- Backbone of a tow tractor's automatic hitch; bolts to the tail of the frame.
- Datum: floor, centreline, rear face.
- Frame: flat face from 52 to 185 above the floor; four M16 bolts, 75 to each side, at 90 and 150.
- Two jaws, 20 thick and 230 wide, stand out behind, with undersides at 200 and 280. Pull: 5.4 kN rearward at 250.
- The lifting actuator's eye is at 876, 100 behind the face, on two lugs that reach from 826 to 895 and 18 to each side. It pulls down with 900 N.
- A sheet shroud, 160 wide inside, needs side screws at 365 and 888.
- Rear face: a scanner bracket on two M6, 43 to each side at 162; cable clips on M5 at 60 left, 318, and 16 right, 560.
- Yearly need: 200.

Jaws, actuator and shroud must keep their places to each other, so one plate carries them all and the hitch bolts on as a unit. It is S235, 20 thick, plasma cut, drilled and tapped; the jaws and lugs are welded on.

The worst section is the upper bolt row: 5.4 kN × 100 = 540 N·m on 211 mm of net width gives 38 MPa. The thickness also lets M6 threads into the edges for the shroud, with 7 mm of steel on each side.

Around the jaws it is 246 wide, 8 beyond them on each side for the weld. Above, only the shroud's screws need the full 160, so between them the plate narrows to 76. That saves about 5.8 kg. The actuator's eye is 110 behind the middle of the plate, and so bends this waist with 900 N × 110 = 99 N·m, or 20 MPa.

The part in CadQuery (millimetres):

```python
"""Hitch back."""

import cadquery as cq

SIDES = (-1, 1)
AFT = (0, 1, 0)
RIGHT = (-1, 0, 0)
PITCH = {3: 0.5, 4: 0.7, 5: 0.8, 6: 1, 8: 1.25, 10: 1.5, 12: 1.75, 16: 2}
CLEAR = {3: 3.4, 4: 4.5, 5: 5.5, 6: 6.6, 8: 9, 10: 11, 12: 13.5, 16: 17.5}


def four(x, y, cx=0, cy=0):
    return [(cx + a * x, cy + b * y) for a in SIDES for b in SIDES]


def both(half):
    """The corners of the +x half, followed by their mirror images."""
    return [*half, *[(-c[0], *c[1:]) for c in reversed(half) if c[0]]]


def tapped(d, spots, on, depth):
    """Holes that end in the drill's point; a tapped one is drilled three pitches deeper than its thread."""
    core, deep = round(d - PITCH[d] + 0.01, 1), depth + 3 * PITCH[d]
    tool = (
        cq.Workplane("XZ")
        .polyline([(0, 0), (d / 2, 0), (d / 2, -depth), (core / 2, -depth), (core / 2, -deep), (0, -deep - 0.3 * core)])
        .close()
        .revolve(360, (0, 0, 0), (0, 1, 0))
        .val()
    )
    return cq.Workplane(on).pushPoints(spots).eachpoint(lambda loc: tool.moved(loc), True)


PLATE = 20
TAIL_Y = 1320
HITCH_BOLTS = four(75, 30, 0, 120)
JAW_X = 115
JAW_Z1 = 280
JAW_Y = TAIL_Y + PLATE
EYE_Z = 876
HITCH_CLIPS = [(60, 318), (-16, 560)]
SHROUD_X = 80
SHROUD_TOP = EYE_Z + 32
SHROUD_SCREWS = [(JAW_Y - PLATE / 2, z) for z in (365, SHROUD_TOP - 20)]
LOW_BOLTS = [(-43, 162), (43, 162)]

waist, shoulder = 38, JAW_Z1 + 55
# x, z and radius of each corner
corners = both([(JAW_X + 8, 60, 10), (JAW_X + 8, shoulder, 10), (SHROUD_X, shoulder, 5), (SHROUD_X, shoulder + 50, 10), (waist, shoulder + 90, 30),
                (waist, SHROUD_TOP - 80, 30), (SHROUD_X, SHROUD_TOP - 40, 10), (SHROUD_X, SHROUD_TOP - 2, 4)])
back = cq.Workplane("XZ").polyline([(x, z) for x, z, r in corners]).close().extrude(PLATE)
for x, z, r in corners:
    back = back.edges("|Y").edges(cq.selectors.NearestToPointSelector((x, -PLATE / 2, z))).fillet(r)

back = back.cut(cq.Workplane("XZ").pushPoints(HITCH_BOLTS).circle(CLEAR[16] / 2).extrude(PLATE))

rear = cq.Plane((0, 0, 0), RIGHT, AFT)
back = back.cut(tapped(5, [(-x, z) for x, z in HITCH_CLIPS], rear, 11))
back = back.cut(tapped(6, LOW_BOLTS, rear, 11))
for s in SIDES:
    for y, z in SHROUD_SCREWS:
        side = cq.Plane((s * SHROUD_X, y - JAW_Y, z), (0, 1, 0), (s, 0, 0))
        back = back.cut(tapped(6, [(0, 0)], side, 12))

result = back
```
